Two people lift a cleaning robot by handles at its ends. Under each handle a solid arm comes out through the end hood, and your part carries the handle on that arm.

Datum: the hood's end face, and the arm's underside. The arm is 26 mm wide, and 30 mm high as far as 81 mm out; from there only a lip 3 mm high runs on to 102 mm. It is crossed by four M4 bolts, 22 and 73 mm out, at heights of 6 and 24 mm. The handle's two feet are 85 mm apart and take M4 screws from below. They stand on a line that falls outward at 19 degrees from a point 8 mm out and 72.5 mm high; the first foot is 9 mm along it. A rubber pad fills the 8 mm next to the hood.

Each handle lifts 170 N, about 70 mm out. It lives outdoors and gets knocked in vans. Four per robot, 1,600 a year.

The handle sits well above the arm and on a slope, so the part has to bridge a tall, tapering gap. A channel turned upside down does this with one blank: its top carries the handle, and its cheeks straddle the arm.

I use 1.5 mm 304 stainless, which needs no paint that knocks could chip. The inside width is 26 mm, to fit the arm. The cheeks are cut so that the top falls at 19 degrees while their lower edge runs level with the arm's underside, and steps up 13 mm near the outer end. Their inner edge is upright and bears on the pad.

The load passes 23 mm outside the middle of the bolts. The worst bolt then takes about 77 N, which is 6 MPa on the two cheeks.

At up to 69 mm deep and 26 mm wide inside, the channel is too deep for our press brake, so the laser-cut blank is formed over a mandrel. Two 4.5 mm holes in the top take the handle's screws, which go in from below before the bracket meets the arm.

The model, in CadQuery:

```python
"""Handle bracket. A channel with tapered cheeks; its top lies in z = 0.

The origin is the point 8 mm out and 72.5 mm high where the slope begins, and x runs outward down the slope.
"""

import math
import cadquery as cq

SHEET, BEND_R = 1.5, 1.5
CLEAR = {3: 3.4, 4: 4.5, 5: 5.5, 6: 6.6, 8: 8.5}
HANDLE_SLOPE = 19
HANDLE_SPAN = 85
HANDLE_FOOT = 9
ARM_W = 26
ARM_LOW = 176
ARM_STEP_X = 981
ARM_TIP_X = 1002
BRACKET_X, BRACKET_TOP, BRACKET_L, BRACKET_NOTCH_Z = 908, 248.5, 102, 189
BRACKET_BOLTS = [(x, z) for x in (922, 973) for z in (182, 200)]


def block(width, top, radius):
    """A long block from the arm's underside up to top, with its upper edges rounded."""
    return (
        cq.Workplane("XY", origin=(0, 0, deep))
        .box(BRACKET_L + 10, width, top - deep, centered=(False, True, False))
        .edges("|X and >Z")
        .fillet(radius)
    )


def on_slope(x, z):
    """A point in the robot's x and z, seen from the root of the sloping top; the hood's end face is x = 900 and the arm's underside z = 176."""
    dx, dz = x - BRACKET_X, z - BRACKET_TOP
    c, s = math.cos(math.radians(HANDLE_SLOPE)), math.sin(math.radians(HANDLE_SLOPE))
    return dx * c - dz * s, dx * s + dz * c


bend = -BEND_R - SHEET - 1
deep = ARM_LOW - BRACKET_TOP
cheek = [(BRACKET_X, ARM_LOW), (ARM_STEP_X, ARM_LOW), (ARM_STEP_X, BRACKET_NOTCH_Z), (ARM_TIP_X, BRACKET_NOTCH_Z)]

channel = block(ARM_W + 2 * SHEET, 0, BEND_R + SHEET).cut(block(ARM_W, -SHEET, BEND_R))
side = (
    cq.Workplane("XZ")
    .polyline([(SHEET, 0), (SHEET, bend), *[on_slope(*p) for p in cheek], (BRACKET_L, bend), (BRACKET_L, 0)])
    .close()
    .extrude(ARM_W, both=True)
)
bolt_holes = (
    cq.Workplane("XZ")
    .pushPoints([on_slope(*p) for p in BRACKET_BOLTS])
    .circle(CLEAR[4] / 2)
    .extrude(ARM_W, both=True)
)
handle_holes = (
    cq.Workplane("XY")
    .pushPoints([(HANDLE_FOOT, 0), (HANDLE_FOOT + HANDLE_SPAN, 0)])
    .circle(CLEAR[4] / 2)
    .extrude(-SHEET)
)

result = channel.intersect(side).cut(bolt_holes).cut(handle_holes)
```
